Ten electronic modules (3.7 kg) and two boards share one carrier in a dry tube of 262 mm bore, and their 200 W must reach the tube wall. From the carrier's front end and the tube's axis, in mm: end plates stand at 0 and 384, each with M5 threads 78 either side, 8 above the axis. Heat blocks stand on top along both sides, from 110 outward, with M4 threads at 116, stations 42, 142, 242 and 342. Modules above take M3 screws at (33, −79), (127, −33), (161, −77), (229, −35), (251, −95.5), (365, −16.5), (148, 33), (242, 79), (265, 33) and (359, 79); those below at (21, 96), (127, 16), (141, 96), (247, 16), (261, 96), (367, 16), (155, −29), (235, −83), (272, −29) and (352, −83). Board standoffs press into 4.2 holes at (36/116, ±23/±89). Wires cross between the sides. Eight yearly.

Heat decides the thickness. With 100 W spread evenly over each half, the middle runs 100 x 0.116 / (2 x 138 x 0.384 x 0.004) = 27 K above the edges. Thinner sheet would be hotter in proportion, so I use 4 mm of 5052. It also gives an M3 screw eight turns of thread.

The part is laser-cut, folded up at both ends and hard anodised. Each end tab is 36 mm high and takes two M5 screws, so the chassis bolts straight between the end plates. The inside bends have a radius of 6 mm.

It is 244 mm wide, enough to put the full screw row under the heat blocks. The sheet lies 12 to 16 mm below the axis, so its corners and those of the tabs stay at least 7 mm clear of the bore. Modules screw into threads in the sheet itself, which saves twenty nuts and keeps their feet flat on the metal. Two slots of 70 x 12 mm, on the centreline, pass the wires.

CAD program (FreeCAD, mm):

```python
"""Chassis."""

import FreeCAD as App
import Part
from FreeCAD import Vector

DECK = 4
DECK_BEND = 6
CHASSIS_LONG, CHASSIS_WIDE, CHASSIS_Y, CHASSIS_TAB, CHASSIS_BOLT = 384, 244, -16, 36, (78, 8)
SHOE_LONG = 360
SHOE_SCREW_X = 116
SHOE_SCREWS = (30, 130, 230, 330)
BOARD_HOLES = (80, 66)
CLEAR = {3: 3.4, 4: 4.5, 5: 5.5, 6: 6.6, 8: 9, 10: 11}
X, Y, Z = Vector(1, 0, 0), Vector(0, 1, 0), Vector(0, 0, 1)


def both_sides(*angles):
    return [side * a for a in angles for side in (1, -1)]


def holes(places, d, depth, axis=Y):
    return [Part.makeCylinder(d / 2, depth + 2, place - axis, axis) for place in places]


def threaded(places, d, depth):
    """Threads that go right through; coarse."""
    return holes(places, d, depth)


SQUARE = lambda along, across: [(a * along / 2, b * across / 2) for a in (-1, 1) for b in (-1, 1)]
PAIR = lambda along, across: [(-along / 2, -across / 2), (along / 2, across / 2)]
# Modules: side, aside, along, long, wide
DRIVE = (1, -56, 308, 124, 95)
CONTACTOR = (1, -56, 195, 78, 58)
CONVERTER_12, CONVERTER_24, CONVERTER_48 = ((1, x, z, 104, 62) for x, z in ((-56, 80), (56, 195), (56, 312)))
VEHICLE_PC, PAYLOAD_PC = (-1, 56, 74, 116, 96), (-1, 56, 194, 116, 96)
SONAR_UNIT = (-1, 56, 314, 116, 96)
CHARGE_RELAY, NETWORK = (-1, -56, 195, 90, 70), (-1, -56, 312, 90, 70)
# Boards: side, aside, along
POWER_BOARD, SAFETY_BOARD = (1, 56, 76), (-1, -56, 76)
MODULES = [DRIVE, CONTACTOR, CONVERTER_12, CONVERTER_24, CONVERTER_48, VEHICLE_PC, PAYLOAD_PC, SONAR_UNIT, CHARGE_RELAY, NETWORK]
CHASSIS_SLOTS, CHASSIS_SLOT = (137, 255), (70, 12)


def on_chassis(module, hole):
    side, aside, along = module[:3]
    return Vector(aside + side * hole[1], CHASSIS_Y, along + hole[0])


def ear_holes(module):
    long, wide = module[3:]
    return PAIR(long - 10, wide - 16)


CHASSIS_THREADS = [on_chassis(m, ear) for m in MODULES for ear in ear_holes(m)]
CHASSIS_STANDOFFS = [on_chassis(m, hole) for m in (POWER_BOARD, SAFETY_BOARD) for hole in SQUARE(*BOARD_HOLES)]
SHOE_FRONT = (CHASSIS_LONG - SHOE_LONG) / 2
SHOE_BOLTS = [Vector(x, CHASSIS_Y, SHOE_FRONT + z) for z in SHOE_SCREWS for x in both_sides(SHOE_SCREW_X)]


def bent_block(inset):
    """A block with its two long bends rounded; an inset one overshoots the open side and the ends."""
    low = CHASSIS_Y + inset
    block = Part.makeBox(CHASSIS_WIDE + 2 * inset, CHASSIS_TAB, CHASSIS_LONG - 2 * inset, Vector(-CHASSIS_WIDE / 2 - inset, low, inset))
    bends = [e for e in block.Edges if abs(e.CenterOfMass.x) < 1e-6 and abs(e.CenterOfMass.y - low) < 1e-6]
    return block.makeFillet(DECK_BEND + DECK - inset, bends)


def slot(station):
    """A slot along the chassis, through its deck."""
    long, wide = CHASSIS_SLOT
    r = wide / 2
    straight = long / 2 - r
    centre = Vector(0, CHASSIS_Y - 1, station)
    a, b = centre - X * r - Z * straight, centre + X * r - Z * straight
    c, d = centre + X * r + Z * straight, centre - X * r + Z * straight
    outline = Part.Wire([
        Part.Arc(a, centre - Z * (long / 2), b).toShape(),
        Part.LineSegment(b, c).toShape(),
        Part.Arc(c, centre + Z * (long / 2), d).toShape(),
        Part.LineSegment(d, a).toShape(),
    ])
    return Part.Face(outline).extrude(Y * (DECK + 2))


chassis = bent_block(0).cut(bent_block(DECK))
cuts = [slot(z) for z in CHASSIS_SLOTS]
cuts += threaded(CHASSIS_THREADS, 3, DECK)
cuts += holes(CHASSIS_STANDOFFS, 4.2, DECK)
cuts += holes(SHOE_BOLTS, CLEAR[4], DECK)
cuts += holes([Vector(x, CHASSIS_BOLT[1], z) for x in both_sides(CHASSIS_BOLT[0]) for z in (0, CHASSIS_LONG - DECK)], CLEAR[5], DECK, Z)
chassis = chassis.cut(cuts)

result = chassis
Part.show(result)
```
